A water-sampling tube hangs below a boat and needs an end piece that keeps grit out of the pump line.
- Tube: 14.3 outside, 11.3 inside, cut square; the piece is bonded into its end.
- Flow: up to 1.9 L a minute, drawn upward by suction.
- The narrowest passage further up is 4.5 mm; nothing that could lodge there may get in.
- The hose behind has a 6.4 mm bore. The suction lost here should stay below half a metre of water.
- The tube moves at 1.5 m/s and now and then touches the bottom, so nothing may stand out past its outside.
- It must not taint the sample.
- One per boat, 150 a year.

Grit has to be stopped well below 4.5 mm, so the holes are 2 mm. Seven of them fit the end, one in the middle and six on a 3 mm radius, with 1 mm of wall between. Their 22 mm² passes 1.9 L a minute at 1.4 m/s. With the usual contraction in a drilled hole that costs about 3 kPa, or 0.3 m of water, inside the limit.

ABS turns cleanly, bonds well and can't corrode. The head has the tube's own diameter with a 0.5 mm chamfer, so it doesn't catch. It is 4 mm high, but its floor is bored down to 1.5 mm, which keeps the holes short.

A spigot 10 mm long enters the tube with 0.1 mm of clearance for adhesive. Its 8.5 mm bore opens over all seven holes.

The model, in build123d:

```python
"""Strainer."""

import math
from collections import namedtuple
from build123d import *

ROD_D = 14.287
ROD_WALL = 1.5


def sin(degrees):
    return math.sin(math.radians(degrees))


def cos(degrees):
    return math.cos(math.radians(degrees))


def outline(corners, plane=Plane.XY):
    """A face through corners (x, y) or (x, y, radius); a negative radius is a chamfer."""
    with BuildSketch(plane) as sketch:
        Polygon(*[corner[:2] for corner in corners], align=None)
        for x, y, radius in (corner for corner in corners if len(corner) == 3):
            (fillet if radius > 0 else chamfer)(sketch.vertices().sort_by_distance((x, y, 0))[0], abs(radius))
    return sketch.sketch


def half_section(profile):
    """The face that a turned piece is revolved from; profile lists (diameter, z) or (diameter, z, radius)."""
    return outline([(d / 2, *rest) for d, *rest in profile], Plane.XZ)


Drilling = namedtuple("Drilling", "at along d depth tap tap_depth sink", defaults=(0, 0, 0))  # depth: of the full diameter


def drill_shapes(holes):
    """What the drills, taps and countersinks take out."""
    shapes = []
    for hole in holes:
        wide = hole.tap or hole.d
        profile = [(0, -1), (0, hole.depth + 0.3 * hole.d), (hole.d, hole.depth)]
        if hole.tap:
            profile += [(hole.d, hole.tap_depth), (hole.tap, hole.tap_depth)]
        profile += [(wide, (hole.sink - wide) / 2), (hole.sink + 2, -1)] if hole.sink else [(wide, -1)]
        shapes.append(Solid.revolve(half_section(profile).face(), 360, Axis.Z).moved(facing(hole.at, hole.along)))
    return shapes


def polar(radius, degrees, z=0):
    return Vector(radius * cos(degrees), radius * sin(degrees), z)


def facing(point, way, across=None):
    """The place of a piece whose z axis points along way."""
    return Plane(Vector(point), x_dir=across, z_dir=Vector(way)).location


STRAINER_HEAD = 4
STRAINER_FIT = ROD_D - 2 * ROD_WALL - 0.1
STRAINER = [(0, 0), (ROD_D, 0, -0.5), (ROD_D, STRAINER_HEAD), (STRAINER_FIT, STRAINER_HEAD), (STRAINER_FIT, 14, -0.3), (8.5, 14), (8.5, 1.5), (0, 1.5)]
STRAINER_HOLES = [Drilling(spot, (0, 0, 1), 2, 2) for spot in (Vector(), *(polar(3, 60 * k) for k in range(6)))]

with BuildPart() as part:
    revolve(half_section(STRAINER), Axis.Z)
    add(drill_shapes(STRAINER_HOLES), mode=Mode.SUBTRACT)

result = part.part
```
